A gear in a servo turns on this fixed pin, and a smaller spindle ends in a bearing right below it on the same axis. Heights are from the pin's lower end.

- Seat in an aluminium plate: 10.5 mm bore, from 0 to 3.5, open above; a 7.5 mm hole continues below. On one side, the room for another gear cuts away the shoulder round this hole; that gear turns 0.4 mm below the pin's lower end.
- The spindle's bearing, 3 × 9 × 2.5 mm, must be held from 0 to 2.5 by this piece and slip in by hand. Only its outer ring may touch.
- The gear has a 5 mm bore with a 0.4 mm chamfer at its lower end, is 17.65 mm long, and its lower face runs at 4.0.
- A hardened bush in the cover, 5 mm bore, from 21.8 to 27.7, slides over the top.
- The gear presses sideways with 2,330 N at stall and turns at up to 137 rpm, greased once at assembly.

The yearly number is 600.

The pin must be a journal, a thrust face and a bearing housing in one short piece. I turn it from 16MnCr5 with the cup bored in the same clamping as the pin, so the two axes agree. Pin and thrust face are case-hardened, and pin and foot are then ground true to the cup's bore, so that the axes still agree.

The foot is 10.52 mm across, 0.02 mm tight in the plate. Inside it, a 9.02 mm bore 2.55 mm deep takes the bearing, and a 7.5 mm relief above clears the inner ring. A land, 8.6 mm across and 0.5 mm high, lifts the gear off the plate.

The pin is 4.98 mm across, for 0.02 mm of play, and reaches 27.5 mm, nearly through the bush. A groove 2 mm wide and 0.15 mm deep, halfway up the gear, stores grease. With the load spread over the 17.8 mm between supports, bending there is about 520 MPa, which hardened steel can bear. A 0.4 mm fillet eases the foot's corner.

The model, in CadQuery:

```python
"""Gear pin. Origin: the rim of its cup."""

import cadquery as cq

BASE_H = 12.7
BODY_H = 47.4
LEAD_IN = 0.3  # chamfer at the mouth of seats and on the ends of shafts
CEILING = 14  # depth of the gear pocket
LEDGE_DEPTH = 12.1
PLATE_T = 7.4
FIRST_RELIEF = 7.5
RELIEF_DEPTH = 0.2
END_PLAY = 0.15  # of each shaft
PRESS = 0.02  # interference of the foot in the plate
JOURNAL_SHORT = 0.2  # journals end inside their bearings
PIN_D, PIN_PLAY, PIN_FILLET = 5, 0.02, 0.4
GREASE_GROOVE_W, GREASE_GROOVE_DEPTH = 2, 0.15  # half way up the gear, where the pin bears least
CUP_D, CUP_H, CUP_BORE, CUP_DEPTH, CUP_LEAD_IN = 10.5, 3.5, 9.02, 2.55, 0.2
LAND_D, LAND_H = 8.6, 0.5  # the gear's thrust face
INSERT_DEPTH = 5.5
INSERT_PROUD = 0.4
Z_JOINT = BASE_H + BODY_H
Z_CEILING = Z_JOINT + CEILING
Z_PLATE = Z_JOINT - LEDGE_DEPTH
Z_PLATE_TOP = Z_PLATE + PLATE_T
Z_THIRD = Z_PLATE_TOP + LAND_H
Z_CUP = Z_PLATE_TOP - CUP_H
Z_INSERT = Z_CEILING - INSERT_PROUD
THIRD_L = Z_INSERT - Z_THIRD - END_PLAY
PIN_L = Z_CEILING + INSERT_DEPTH - JOURNAL_SHORT - Z_CUP


def gear_pin_section():
    r, cup, bore, land = (PIN_D - PIN_PLAY) / 2, (CUP_D + PRESS) / 2, CUP_BORE / 2, CUP_H + LAND_H
    groove = land + (THIRD_L - GREASE_GROOVE_W) / 2
    return [(0, CUP_DEPTH + RELIEF_DEPTH), (FIRST_RELIEF / 2, CUP_DEPTH + RELIEF_DEPTH), (FIRST_RELIEF / 2, CUP_DEPTH), (bore, CUP_DEPTH),
            (bore, CUP_LEAD_IN), (bore + CUP_LEAD_IN, 0), (cup - CUP_LEAD_IN, 0), (cup, CUP_LEAD_IN), (cup, CUP_H),
            (LAND_D / 2, CUP_H), (LAND_D / 2, land), (r, land), (r, groove), (r - GREASE_GROOVE_DEPTH, groove),
            (r - GREASE_GROOVE_DEPTH, groove + GREASE_GROOVE_W), (r, groove + GREASE_GROOVE_W), (r, PIN_L - LEAD_IN), (r - LEAD_IN, PIN_L), (0, PIN_L)]


points = gear_pin_section()
section = (
    cq.Sketch()
    .polygon(points + points[:1])
    .vertices(cq.selectors.NearestToPointSelector((PIN_D / 2, CUP_H + LAND_H, 0)))
    .fillet(PIN_FILLET)
    .reset()
)
pin = cq.Workplane("XZ").placeSketch(section).revolve(360, (0, 0, 0), (0, 1, 0))

result = pin
```
